- Backs a thin ultrafiltration membrane in a centrifuge and leads the filtrate away at its lower end.
- Datum: centre of the front face, height upward. The membrane is 8 × 27 mm with 1.2 mm corners, heat sealed round a 1 mm border; the 6 × 25 mm inside it filters.
- A polystyrene frame, reaching 2 mm behind the front face, is later moulded round the edge and must hold the panel against outward pressure.
- Behind lies a tube's wall, bore radius about 7.2 mm. It is 4.8 mm from the front face at 3 mm height, and comes closer upward by 2.5°.
- The frame hangs from its top and swings towards that wall under side load. The panel must prop it there with up to 200 N.
- Pressure on the membrane: 18 bar.
- Buffers, 70% ethanol, 4 to 30 °C.
- 4,000,000 a year.

The film cannot span 6 mm under 18 bar, so the front face carries it on ribs between seven grooves, 0.55 mm wide and 0.3 mm deep. They end in a gutter with four 0.5 mm drains. The border stays flat for the heat seal.

Polystyrene fuses with the frame. A 1 mm lip, 0.8 mm wide along the sides, gives the frame something to lap over. The back is crowned and 3 mm thick along the middle, where bending is greatest: about 12 MPa for an 8 mm strip, less the grooves.

A rib 16 × 1.5 mm stands on the back and ends 0.2 to 0.3 mm from the tube. Under 200 N its crest sees 8.5 MPa on average. The crest is tilted so that the gap is wider at the bottom, which swings furthest.

Injection moulding in a two-plate tool suits it, as grooves, drains and rib all taper along the draw. The gate sits on a small pad, over 0.8 mm clear of the tube. The pad lies away from the parting plane, so a hot runner feeds it.

The part in FreeCAD (millimetres):

```python
"""Panel. The centre of its front face is the origin; height runs along y, and the back points to +z."""

import math

import FreeCAD as App
import Part
from FreeCAD import Vector

ROOT_R = 0.3  # loaded inside corners
LEAN = 3  # of the front face against the tube's axis
ACTIVE_W = 6
ACTIVE_L = 25
SEAL_W = 1
PANEL_T, CROWN_R, PANEL_R, PANEL_DRAFT = 3, 10, 1.2, 3  # thickest along its middle, where it bends most
LIP_T, SIDE_LAP, END_LAP = 1, 0.8, 0.4
RIB_L, RIB_W, RIB_H, RIB_Y = 16, 1.5, 1.55, 3  # on the panel's back: in a fixed-angle rotor it bears on the tube's wall
RIB_LEAN, RIB_DRAFT = 0.8, 5  # its crest against the tube's axis, and its sides
PAD_D, PAD_H, PAD_Y = 1.5, 1.5, -10  # carries the gate, well inside the rib's crest
GROOVES, GROOVE_W, GROOVE_DEPTH, GROOVE_DRAFT, GUTTER_W = 7, 0.55, 0.3, 10, 0.7  # underdrain
DRAINS, DRAIN_D, DRAIN_PITCH, DRAIN_DRAFT = 4, 0.5, 1.5, 5
PANEL_W, PANEL_L = ACTIVE_W + 2 * SEAL_W, ACTIVE_L + 2 * SEAL_W
GUTTER_Y = (GUTTER_W - ACTIVE_L) / 2


def spread(height, draft):
    """How far a drafted wall moves sideways over a height."""
    return height * math.tan(math.radians(draft))


def outline(centres, r, z):
    """A closed wire of equal arcs round the centres, joined by straight lines."""
    turn = 360 / len(centres)
    arcs = [
        Part.makeCircle(r, Vector(x, y, z), Vector(0, 0, 1), i * turn, (i + 1) * turn)
        for i, (x, y) in enumerate(centres)
    ]
    edges = []
    for arc, following in zip(arcs, arcs[1:] + arcs[:1]):
        edges += [arc, Part.makeLine(arc.Vertexes[-1].Point, following.Vertexes[0].Point)]
    return Part.Wire(edges)


def drafted(centres, r, height, draft):
    """A solid on the outline at z = 0 that narrows towards +z."""
    top = outline(centres, r - spread(height, draft), height)
    return Part.makeLoft([outline(centres, r, 0), top], True, True)


def drafted_plate(width, length, r, height):
    x, y = width / 2 - r, length / 2 - r
    return drafted([(x, y), (-x, y), (-x, -y), (x, -y)], r, height, PANEL_DRAFT)


def inner_edges(face):
    """The edges round a face's openings."""
    return [e for w in face.Wires if not w.isSame(face.OuterWire) for e in w.Edges]


def panel_blank():
    """A plate with a lip all round, which the insert's frame laps over. Its crowned back stands proud of the frame."""
    lip = drafted_plate(PANEL_W, PANEL_L, PANEL_R, LIP_T)
    plate = drafted_plate(PANEL_W - 2 * SIDE_LAP, PANEL_L - 2 * END_LAP, PANEL_R - END_LAP, PANEL_T)
    plate.translate(Vector(0, 0, LIP_T))
    blank = lip.fuse(plate).removeSplitter()
    step = [f for f in blank.Faces if abs(f.CenterOfMass.z - LIP_T) < 1e-4][0]
    blank = blank.makeFillet(ROOT_R, inner_edges(step))
    # Crown
    crown = Part.makeCylinder(CROWN_R, 2 * PANEL_L, Vector(0, PANEL_L, PANEL_T - CROWN_R), Vector(0, -1, 0))
    blank = blank.common(crown).removeSplitter()
    # Rib: its crest lies flat on the tube's bore once the frame has swung over
    y = (RIB_L - RIB_W) / 2
    rib = drafted([(0, y), (0, -y)], RIB_W / 2, -PANEL_T, RIB_DRAFT)
    rib.Placement = App.Placement(
        Vector(0, RIB_Y, PANEL_T + RIB_H), App.Rotation(Vector(1, 0, 0), RIB_LEAN - LEAN)
    )
    # Pad for the gate
    pad = Part.makeCone(
        PAD_D / 2 + spread(PANEL_T, RIB_DRAFT), PAD_D / 2, PANEL_T, Vector(0, PAD_Y, PAD_H)
    )
    blank = blank.fuse(rib).fuse(pad).removeSplitter()
    cylinders = [f for f in blank.Faces if isinstance(f.Surface, Part.Cylinder)]
    crown = max(cylinders, key=lambda f: f.Area)
    return blank.makeFillet(ROOT_R, inner_edges(crown))


def underdrain():
    """Lengthwise grooves that end in a gutter. The ribs between them carry the membrane."""
    h = GROOVE_DEPTH
    t = spread(GROOVE_DEPTH, GROOVE_DRAFT)
    sections = []
    for inset, z in ((0, 0), (t, h)):
        x, y = ACTIVE_W / 2 - inset, ACTIVE_L / 2 - inset
        sections.append(
            Part.makePolygon(
                [Vector(x, y, z), Vector(-x, y, z), Vector(-x, -y, z), Vector(x, -y, z), Vector(x, y, z)]
            )
        )
    pocket = Part.makeLoft(sections, True, True)

    # Ribs: they widen towards +z, and their corners at the gutter are round
    pitch = (ACTIVE_W - GROOVE_W) / (GROOVES - 1)
    y = GUTTER_Y + GUTTER_W / 2
    ribs = []
    for i in range(GROOVES - 1):
        x0 = -ACTIVE_W / 2 + GROOVE_W + i * pitch
        x1 = x0 + pitch - GROOVE_W
        body = Part.Face(
            Part.makePolygon(
                [Vector(x0, y, 0), Vector(x1, y, 0), Vector(x1 + t, y, h), Vector(x0 - t, y, h), Vector(x0, y, 0)]
            )
        ).extrude(Vector(0, ACTIVE_L, 0))
        end = Part.Face(
            Part.makePolygon([Vector(x0, y, 0), Vector(x0, y, h), Vector(x0, y - t, h), Vector(x0, y, 0)])
        ).extrude(Vector(x1 - x0, 0, 0))
        corners = []
        for x, angle in ((x0, 180), (x1, 270)):
            corner = Part.makeCone(0, t, h, Vector(0, 0, 0), Vector(0, 0, 1), 90)
            corner.Placement = App.Placement(Vector(x, y, 0), App.Rotation(Vector(0, 0, 1), angle))
            corners.append(corner)
        ribs.append(body.multiFuse([end] + corners).removeSplitter())
    return pocket.cut(ribs).removeSplitter()


panel = panel_blank().cut(underdrain())
# Drains
drains = [
    Part.makeCone(
        DRAIN_D / 2,
        DRAIN_D / 2 + spread(PANEL_T, DRAIN_DRAFT),
        PANEL_T,
        Vector((i - (DRAINS - 1) / 2) * DRAIN_PITCH, GUTTER_Y, GROOVE_DEPTH),
    )
    for i in range(DRAINS)
]
panel = panel.cut(drains).removeSplitter()

result = panel
Part.show(result)
```
